Please design the tail door that shuts a drone's battery in. It opens by hand, with no tools, and stays on the aircraft.

Datum: the hinge axis; y up the shut door, z into the bay, x across, in mm. Shut, the door leans 19.6° toward the tail. Hinge seats are 3.2 across and reach x ±19.2. The opening allows x ±17 up to y 8, ±22 up to y 38 and ±20 up to y 52. In the middle the shell's roof dips: it comes down to y 47 within x ±7, and clears y 52 only beyond x ±10.5.

The shell has a fixed keeper across the middle: lower edge at y 43.6, inner face at about z 0.4. Two shell ribs at x ±6.2 stop the door's inner face near y 44. Opened, it rests on a sill at 87.5°.

The pack's upright end face stands 1.5 inside the hinge axis. Foam pushes it out with up to 5 N, and the door must hold it. A finger may lean on the open door with 7 N. We make 60,000 a year.

The door needs a catch that flexes at every battery change, and polypropylene can do that, so plate, pins and spring are one moulding.

The catch is a U-spring 8 mm wide with 1.4 mm legs, reaching 13.5 mm into the bay. Its free leg carries a square hook 1.5 mm high, which overlaps the keeper by about 1.2 mm. Both legs stand 5.4 mm out of the door, and pinching them together frees the hook.

The plate is 1.2 mm thick. Near the hinge it gains up to 1.2 mm more, running out by y 26, because a finger on the open door bends it most there. The pins are 3 mm across and 37.8 mm long over their ends. Two small ribs low on the inside reach the pack's end face and press it against its foam.

The model, in CadQuery:

```python
"""Battery door. Its origin lies on the hinge; y runs up the door and z into the bay."""

import math
import cadquery as cq

DRAFT = 2                       # degrees, outer faces
BATTERY = (33, 70, 14)
BATTERY_Y = 25.5
HINGE_Y = 62
HINGE_D = 3
TRAY_X = 17.2
DOOR_LEAN, DOOR_T = 19.6, 1.2
DOOR_HEEL = (1.2, 26)                                               # it is so much thicker at the hinge, running out over that length
DOOR = [(16.5, 0), (16.5, 8), (20.4, 8), (21.4, 18.5), (20.4, 35), (18.6, 46), (16.8, 51), (14.8, 51), (9.5, 46)]
CATCH_W, CATCH_L, CATCH_AT, CATCH_T = 8, 13.5, 41.9, 1.4            # a U-spring; CATCH_AT is the underside of its free leg at the hook
CATCH_GAP, CATCH_LOOP = 3.7, 2                                      # between its legs, at the hook and at the bend
CATCH_BARB, CATCH_FACE, CATCH_TAB, CATCH_ROOT = 1.5, 1.1, 6, CATCH_L - CATCH_LOOP / 2 - CATCH_T


def slope(degrees):
    return math.tan(math.radians(degrees))


def polar(radius, degrees):
    return radius * math.cos(math.radians(degrees)), radius * math.sin(math.radians(degrees))


def both_sides(half):
    """An outline that is symmetric about its first coordinate's zero."""
    return [*half, *((-a, b) for a, b in reversed(half))]


def faceted(rings):
    """A solid with straight edges from each closed section to the next."""
    return cq.Solid.makeLoft([cq.Wire.makePolygon(ring, close=True) for ring in rings], True)


TRAY_END = BATTERY_Y + BATTERY[1] / 2

(c, s), root = polar(1, DOOR_LEAN), CATCH_AT - CATCH_GAP
door = (
    cq.Workplane("XY", origin=(0, 0, -DOOR_T / 2))
    .polyline(both_sides([(DOOR[0][0], -DOOR_T / 2), *DOOR[1:], (CATCH_W / 2 + 1, DOOR[-1][1]), (CATCH_W / 2 + 1, root - 0.3)]))
    .close()
    .extrude(DOOR_T)
)
hinge_l = 2 * TRAY_X + 3.4
door = door.union(cq.Workplane("YZ", origin=(-hinge_l / 2, 0, 0)).circle(HINGE_D / 2).extrude(hinge_l))
more, run = DOOR_HEEL
door = door.union(faceted([[(side * (DOOR[0][0] - 0.1 - z * slope(DRAFT)), y, z)
                            for y, z in ((0, 0), (0.5, DOOR_T / 2 + more * 0.6), (5, DOOR_T / 2 + more), (run, DOOR_T / 2), (run, 0))]
                           for side in (-1, 1)]))

# A U-spring with a square hook; its ends stand out as a tab and a grip, which are pinched to open the door
back, top, bend, lean = CATCH_ROOT, CATCH_AT + CATCH_T, root + CATCH_LOOP, 0.15
spring = (
    cq.Workplane("YZ", origin=(-CATCH_W / 2, 0, 0))
    .moveTo(bend, back)
    .lineTo(CATCH_AT, 0)
    .lineTo(CATCH_AT + lean, -CATCH_TAB)
    .lineTo(top - 0.1, -CATCH_TAB)
    .lineTo(top, CATCH_FACE)
    .lineTo(top + CATCH_BARB, CATCH_FACE)
    .lineTo(top + CATCH_BARB - 0.05, CATCH_FACE + 0.7)
    .lineTo(top - 0.8, CATCH_FACE + 4.5)
    .lineTo(bend + CATCH_T, back)
    .threePointArc((root + CATCH_LOOP / 2, CATCH_L), (root - CATCH_T, back))
    .lineTo(root - CATCH_T - lean, 0)
    .lineTo(root - CATCH_T - 0.05, -CATCH_TAB)
    .lineTo(root - lean, -CATCH_TAB)
    .lineTo(root, back)
    .threePointArc((root + CATCH_LOOP / 2, CATCH_L - CATCH_T), (bend, back))
    .close()
    .extrude(CATCH_W)
)
drafted = (
    cq.Workplane("XZ", origin=(0, 50, 0))
    .polyline(both_sides([(CATCH_W / 2 - 0.17, -CATCH_TAB - 1), (CATCH_W / 2 - 0.05, 0), (CATCH_W / 2 - 0.3, CATCH_L + 1)]))
    .close()
    .extrude(20)
)
door = door.union(spring.intersect(drafted))


# Two ribs push the pack against its pad
def face(up):
    return (HINGE_Y - TRAY_END + up * s) / c


for x in (-6, 6):
    door = door.union(faceted([[(x + side * (0.6 - z * slope(1)), y, z) for y, z in ((3, 0), (4, face(4)), (7.5, face(7.5)), (13, 0))]
                               for side in (-1, 1)]))

result = door
```
